An aircraft's 81 mm, 8 g video antenna needs a mount at the tail that gives way in a crash. Datum: craft's centre on the lower deck, y aft, sizes in mm.

Two posts, 5 across, stand at (±16, 84) between the decks, which are 29 apart. The upper deck is 2 thick and ends at y = 90.5. Below it, centred at y = 84, hangs a power socket whose round-ended flange is 26.7 x 8.1 and 4 deep; leads run below that.

The antenna's jack should stand at (0, 98), 16 up, leaning 30° aft. It has an 8 hexagon 3 thick below, a 6.35 thread reaching 9.1 above that, an 11 washer and an 8 nut, tightened with a socket spanner. Its cable comes from the front.

Hard turns load the antenna with 0.6 N. 1,500 a year. Our printers can't run soft filament.

The mount must flex and spring back, so it is TPU, and since we can't print that, it is injection moulded.

Two collars with 4.8 mm bores push on to the 5 mm posts. They are as tall as the gap between the decks, so once the upper deck is on, the holder can't climb off and needs no screws. Notches in the tops of the collars clear the ends of the socket's flange.

Behind the posts a hollow body carries a 2 mm shelf, square to the leaning jack, with a 6.5 mm hole. A hexagonal pocket under it, 8.1 mm across, keeps the jack from turning as its nut is tightened. An open well above leaves room for the socket spanner. The front is open for the cable.

The shape suits a two-part mould that opens vertically. Outer walls are drafted 1°, and the sides of the window under the shelf lean 4°, where the mould's halves shut on each other.

The model, in CadQuery:

```python
"""Antenna holder. Stands on the bottom plate, about the craft's centre."""

import math
import cadquery as cq

BOTTOM_T, ARM_T, CLAMP_T, TOP_T = 2.5, 5, 2, 2
BOTTOM_Z = 3.5
ARM_Z = BOTTOM_Z + BOTTOM_T
CLAMP_Z = ARM_Z + ARM_T
DECK_Z = CLAMP_Z + CLAMP_T
BAY_H = 22
TOP_Z = DECK_Z + BAY_H
ROOF_Z = TOP_Z + TOP_T
TAIL_POST = (16, 84)
POST_D = 5
PLAY = 0.2
LEAD_IN = 0.3
XT60_Y = 84
XT60_W = 8.1
XT60_FLANGE = 4
XT60_FLANGE_L = 26.7
SMA_Y, SMA_Z, SMA_LEAN, SMA_HOLE, SMA_SHELF = 98, 22, 30, 6.5, 2  # standard SMA bulkhead, 1/4-36
SMA_HEX_H = 3
SMA_POCKET = 8.1
HOLDER_R, HOLDER_BORE, HOLDER_DRAFT, COLLAR_H = 4.1, 4.8, 1, TOP_Z - ARM_Z  # its collars are a push fit on the tail standoffs, from plate to plate
HOLDER_NOTCH, NOTCH_Z = 5.2, COLLAR_H - XT60_FLANGE - PLAY  # round the ends of the socket's flange
HOLDER_HALF = [(11.2, 90.4), (14.6, 87.2), (15, 85.5), (18.4, 85.5), (17.6, 88.7), (8.4, 97), (8.2, 101.2), (4.6, 104.8)]
HOLDER_INSIDE = [(10.2, 88.5), (10.2, 92.1), (6.1, 95.8), (6, 100.3), (3.7, 102.6)]
WINDOW_LEAN = 4  # the sides of the window under the shelf, where the mould's halves shut on each other
HOLDER_WELL = [(6.2, 92.9), (6.2, 96.3), (14, 96.3), (14, 107)]  # room for an 8 mm socket spanner
BIG = 200


def both_sides(half):
    return half + [(-x, y) for x, y in half[::-1]]


def pair(x, y):
    return [(x, y), (-x, y)]


def cones(points, bottom_r, top_r, h, z=0):
    """Upright cones standing at height z."""
    return cq.Workplane("XY").newObject(
        [cq.Solid.makeCone(bottom_r, top_r, h, cq.Vector(x, y, z)) for x, y in points]
    )


SHELF = cq.Plane(
    origin=(0, SMA_Y, SMA_Z - ARM_Z),
    xDir=(1, 0, 0),
    normal=(0, math.sin(math.radians(SMA_LEAN)), math.cos(math.radians(SMA_LEAN))),
)


def holder_hollow():
    """The room under the antenna holder's shelf, open to the front."""
    (side, front), back = HOLDER_INSIDE[0], HOLDER_HALF[-1][1]
    window = (
        cq.Workplane("XY")
        .polyline(both_sides([(side, front), (side, back)]))
        .close()
        .extrude(COLLAR_H, taper=WINDOW_LEAN)
    )
    below = cq.Workplane(SHELF).workplane(offset=-SMA_SHELF - SMA_HEX_H).rect(BIG, BIG).extrude(-BIG)
    return (
        cq.Workplane("XY")
        .polyline(both_sides(HOLDER_INSIDE))
        .close()
        .extrude(COLLAR_H, taper=HOLDER_DRAFT)
        .intersect(window)
        .intersect(below)
    )


def jack_hole():
    """Square through the shelf."""
    return cq.Workplane(SHELF).circle(SMA_HOLE / 2).extrude(-SMA_SHELF)


def jack_pocket():
    """Keys the jack's hexagon by its two side and two front flats; the rear two run straight down, the way the core draws."""
    flat = SMA_POCKET / 2
    corner = flat / math.cos(math.radians(30))
    hexagon = (
        cq.Workplane(SHELF)
        .workplane(offset=-SMA_SHELF)
        .polyline([(flat, -corner / 2), (flat, corner / 2), (0, corner), (-flat, corner / 2), (-flat, -corner / 2), (0, -corner)])
        .close()
    )
    straight_down = cq.Solid.extrudeLinear(hexagon.val(), [], cq.Vector(0, 0, -SMA_HEX_H - 1))
    return hexagon.extrude(-SMA_HEX_H - 0.5).union(cq.Workplane(obj=straight_down))


def collar_bores():
    posts = pair(*TAIL_POST)
    return (
        cq.Workplane("XY")
        .pushPoints(posts)
        .circle(HOLDER_BORE / 2)
        .extrude(COLLAR_H)
        .union(cones(posts, POST_D / 2 + LEAD_IN, HOLDER_BORE / 2, 1))
    )


height, lean = ROOF_Z - ARM_Z, math.tan(math.radians(HOLDER_DRAFT))
front = HOLDER_HALF[0][1]

# the well narrows downwards and runs out through the back
well_foot = [(x - lean * height, y + lean * height) for x, y in HOLDER_WELL]
well = (
    cq.Workplane("XY")
    .polyline(both_sides(well_foot))
    .close()
    .workplane(offset=height)
    .polyline(both_sides(HOLDER_WELL))
    .close()
    .loft(ruled=True)
    .intersect(cq.Workplane(SHELF).rect(BIG, BIG).extrude(BIG))
)

step = [(TAIL_POST[1], COLLAR_H), (front + lean * COLLAR_H, COLLAR_H), (front + lean * height, height), (TAIL_POST[1], height)]
holder = (
    cq.Workplane("XY")
    .polyline(both_sides(HOLDER_HALF))
    .close()
    .extrude(height, taper=HOLDER_DRAFT)
    .cut(cq.Workplane("YZ").polyline(step).close().extrude(2 * TAIL_POST[0], both=True))
    .union(cones(pair(*TAIL_POST), HOLDER_R + lean * COLLAR_H, HOLDER_R, COLLAR_H))
    .cut(cones(pair((XT60_FLANGE_L - XT60_W) / 2, XT60_Y), HOLDER_NOTCH, HOLDER_NOTCH + 0.1, COLLAR_H - NOTCH_Z, NOTCH_Z))
)
for room in (well, holder_hollow(), jack_hole(), jack_pocket(), collar_bores()):
    holder = holder.cut(room)

result = holder
```
